A motor controller board in a small aircraft sheds its heat into an aluminium plate below. This part fills the gap.

- Gap: 2.7 mm between plate and board, which sits on soft grommets and must not be pushed up hard.
- Measured from the common centre, board and plate overlap over 41 x 33.6 mm.
- Four nuts, 6.3 mm across, stand on the plate at (±15.25, ±15.25).
- The board's underside carries bare live parts of uneven height. The hot ones lie outside a central area of 16 x 10 mm.
- Heat: 15 W lasting, with at most 20 K across the gap.
- It must stay in place while the board is lowered onto it.
- 3,000 a year.

Uneven live parts rule out a hard block. A silicone putty sheet insulates, flows round the parts under a light press and conducts 3 W/mK. Its tacky face holds it on the plate during assembly.

The sheet is 3 mm thick, so the board presses it by 0.3 mm and touches it everywhere. The outline is a cross, 40 x 33 mm with bars 22 mm wide, which passes the four nuts with 1.1 mm to spare. A 16 x 10 mm window in the middle, where no heat has to pass, gives the displaced putty somewhere to go.

About 960 mm² remain. Resistance is 0.0027 / (3 x 0.00096) = 0.94 K/W, so 15 W gives 14 K. A flat shape in soft sheet is die-cut, with corners rounded to 1 mm.

The part in build123d (millimetres):

```python
"""Thermal pad. Leads the speed controller's heat into the clamp plate, and so to the arms in the propellers' air."""

from build123d import *

THERMAL_PAD_L, THERMAL_PAD_W, THERMAL_PAD_BAR = 40, 33, 22  # a cross between the press nuts, under transistors and shunts
THERMAL_PAD_T = 3  # as cut: the board presses it to 2.7, and the parts on its underside sink in
THERMAL_PAD_WINDOW = (16, 10)  # under the processors: room for the putty that is pressed aside

with BuildPart() as pad:
    with BuildSketch() as cross:
        Rectangle(THERMAL_PAD_L, THERMAL_PAD_BAR)
        Rectangle(THERMAL_PAD_BAR, THERMAL_PAD_W)
        Rectangle(*THERMAL_PAD_WINDOW, mode=Mode.SUBTRACT)
        fillet(cross.vertices(), 1)
    extrude(amount=THERMAL_PAD_T)

result = pad.part
```
